- Supports one end of an equipment tray inside a tube of 140 mm bore. Make 160 a year.
- Datum: disc centre; positions sideways and upward, in mm.
- Some discs bolt to a hull ring by four M4 screws on a 113 circle, at 45° to the vertical. The others stand free in the tube. One design should serve both.
- Tray: two M4 screws at ±52, −14, entered from the tray's side with no access for a nut.
- Leak probe: one M4 at 0, −60.
- Load: up to 4 kg per disc, with knocks in handling.
- The tube is drawn over the disc along its length at each service and must not be scored.
- Cable looms up to 10 across, with their plugs, pass both above and below tray level.

Because the tube slides over it, the disc should be softer than the tube and slippery. Acetal is both, and needs no coating. It is milled from 10 mm plate.

The outside is 139, which leaves 0.5 mm a side. That is loose enough to slide and close enough to carry the tray without much drop. One rim edge has a 1 mm chamfer to lead the tube on.

Two large windows within a 100 mm circle let looms and plugs through. A bar 24 high stays between them at tray level and ties the sides of the rim together. Window corners are rounded to 6 mm for the cutter and to avoid cracks.

The rim is 19.5 wide, enough for the four clearance holes and the probe's thread. The M4 threads run through the full 10 mm, 2.5 diameters, which suits plastic and removes the need for nuts.

The model, in CadQuery:

```python
"""Support disc, lying flat: X is sideways and Y upward from its centre, and Z runs through its thickness."""

from math import cos, radians, sin
import cadquery as cq

CLEAR = {2: 2.4, 3: 3.4, 4: 4.5, 5: 5.5}  # clearance holes
DIAGONALS = (45, 135, 225, 315)
CHASSIS_BOLT_R = 56.5
DISC_R = 69.5
DISC_T = 10
DISC_WINDOW_R = 50
DISC_BAR = (-22, 2)
TAB_HOLES = 104
TAB_HOLE_Z = -14
LEAK_Z = -60


def polar(radius, clock, height=0):
    """A point on the disc, as (x, y), at an angle from the top, about a centre at that height."""
    return (-radius * sin(radians(clock)), height + radius * cos(radians(clock)))


DISC_TAPS = [(-TAB_HOLES / 2, TAB_HOLE_Z), (TAB_HOLES / 2, TAB_HOLE_Z), (0, LEAK_Z)]


def disc_windows(radius):
    bar = (
        cq.Workplane("XY")
        .center(0, sum(DISC_BAR) / 2)
        .rect(2 * DISC_R, DISC_BAR[1] - DISC_BAR[0])
        .extrude(DISC_T)
    )
    return cq.Workplane("XY").circle(radius).extrude(DISC_T).cut(bar).edges("|Z").fillet(6)


disc = (
    cq.Workplane("XY")
    .circle(DISC_R)
    .extrude(DISC_T)
    .faces(">Z")
    .edges()
    .chamfer(1)
    .cut(disc_windows(DISC_WINDOW_R))
)
disc = (
    disc.faces(">Z")
    .workplane(origin=(0, 0, DISC_T))
    .pushPoints([polar(CHASSIS_BOLT_R, clock) for clock in DIAGONALS])
    .hole(CLEAR[4])
)
disc = disc.faces(">Z").workplane(origin=(0, 0, DISC_T)).pushPoints(DISC_TAPS).hole(4)

result = disc
```
